The ends of our rack's side bars need closing, so that nobody meets a sawn edge. That is four caps a rack, 80,000 a year.

The bar is square aluminium tube, 25.4 mm outside with 1 mm corner radii and 23.0 mm inside with sharp corners, powder coated after sawing. Measured from the sawn end, the tube is empty for 19 mm; after that comes a rod socket. The cap may add up to 3 mm to the bar's length.

It goes in by hand or with a soft mallet, without glue, and has to stay in when laundry drags over it. The tube's bore varies by a tenth or two, and the cap must cope with that.

A solid plug would be either loose or impossible to push in as the bore varies, so the grip comes from thin fins that bend. Moulded in LDPE, they give without cracking.

The outside is a 25.4 mm square plate, 2 mm thick, with the tube's 1 mm corners and a 0.5 mm rounded edge. Behind it stands a 19 mm square plug, 10.5 mm long, well short of the socket at 19 mm. Three fins, each 1 mm thick, measure 23.6 mm across, so the 23.0 mm bore folds them back by 0.3 mm a side and they resist being drawn out. Their leading edges are chamfered, and their 2.5 mm corner radii stay clear of the tube's sharp corners.

The plug is hollow with a wall of about 1.6 mm, which keeps the sections even and lets it yield too. The mould parts under the plate, and two slides form the fins.

The model, in CadQuery:

```python
"""End cap."""

import cadquery as cq

DRAFT, EDGE, POCKET_R = 1, 0.5, 1
BAR = 25.4
BAR_R, CAP_T = 1, 2
BAR_WALL = 1.2
PLUG, PLUG_R, PLUG_WALL = 19, 2.5, 1.6  # of the end caps
FINS, FIN_PITCH, FIN_T, FIN_OVER = 3, 3.5, 1, 0.6
BAR_IN = BAR - 2 * BAR_WALL


def rounded_square(size, radius):
    return cq.Sketch().rect(size, size).vertices().fillet(radius)


def pocketed(sketch, mouth, depth):
    """Mould core that narrows from its mouth, with a rounded floor."""
    core = cq.Workplane("XY", origin=(0, 0, mouth)).placeSketch(sketch).extrude(-depth, taper=DRAFT)
    return core.faces("<Z").edges().fillet(EDGE)


cap = (
    cq.Workplane("XY")
    .placeSketch(rounded_square(BAR, BAR_R))
    .extrude(-CAP_T)
    .faces("<Z")
    .edges()
    .fillet(EDGE)
)

# Hollow plug with three fins that the tube bends back
plug = cq.Workplane("XY").placeSketch(rounded_square(PLUG, PLUG_R)).extrude(FINS * FIN_PITCH)
cap = cap.union(plug)
for i in range(1, FINS + 1):
    fin = (
        cq.Workplane("XY", origin=(0, 0, i * FIN_PITCH - FIN_T))
        .placeSketch(rounded_square(BAR_IN + FIN_OVER, PLUG_R))
        .extrude(FIN_T)
        .faces(">Z")
        .edges()
        .chamfer(FIN_T / 2)
    )
    cap = cap.union(fin)

hollow = rounded_square(PLUG - 2 * PLUG_WALL, POCKET_R)
cap = cap.cut(pocketed(hollow, FINS * FIN_PITCH, FINS * FIN_PITCH))

result = cap
```
